Two window slots in the front wall of a filling machine's side case need a dark, see-through cover that keeps splashes and 70% ethanol off the wiring inside. Both slots are 14 mm wide on one upright centreline; measured up from the lower end of the lower slot, they run from 0 to 13 mm and from 72 to 290 mm, and the wall's inner face, where the cover goes, is flat from 8.5 mm below that point to 314 mm above it, with a neighbouring wall 16 mm to one side of the centreline. A finger may press with 20 N through a slot while wiping, the room is at 15 to 30 °C, and 60 machines are built a year.

A single pane covers both slots, so there is one piece to place and glue instead of two. It is laser cut from 2 mm smoked PETG sheet, which needs no tool at 60 a year and is less prone to craze in ethanol than acrylic; the wipe is still to be tested.

The pane is 28 x 302 mm. It overlaps the slots by 7 mm at the sides and 6 mm at the ends, which is the width of the glued band. Its lower end stays 2.5 mm clear of the bend below, so it lies flat, and its edge stays 2 mm from the neighbouring wall. The corners have a 2 mm radius.

A fingertip loads a strip about 15 mm long across the 14 mm slot: 20 x 14 / 4 = 70 N mm over a section modulus of 10 mm³ gives 7 MPa, far below the plastic's strength.

The part in build123d (millimetres):

```python
"""Sight glass, its glued face at z = 0 and its length along y.

The origin is the pane's middle, 145 mm above the lower end of the lower slot.
SIGHTS gives the slots' heights above the bench, where that lower end is at 236.
"""

from build123d import *

SIGHT_W = 14
SIGHT_T = 2
SIGHTS = [(236, 249), (308, 526)]


def block(x, y, z, radius=0, mode=Mode.ADD):
    """A box between limits, its upright edges rounded."""
    with BuildSketch(Plane.XY.offset(min(z)), mode=Mode.PRIVATE) as plan, Locations((sum(x) / 2, sum(y) / 2)):
        Rectangle(abs(x[1] - x[0]), abs(y[1] - y[0]))
        if radius:
            fillet(plan.vertices(), radius)
    extrude(plan.sketch, abs(z[1] - z[0]), mode=mode)


def about(size, middle=0):
    return middle - size / 2, middle + size / 2


with BuildPart() as glass:
    block(about(SIGHT_W + 14), about(SIGHTS[1][1] - SIGHTS[0][0] + 12), (0, SIGHT_T), 2)

result = glass.part
```
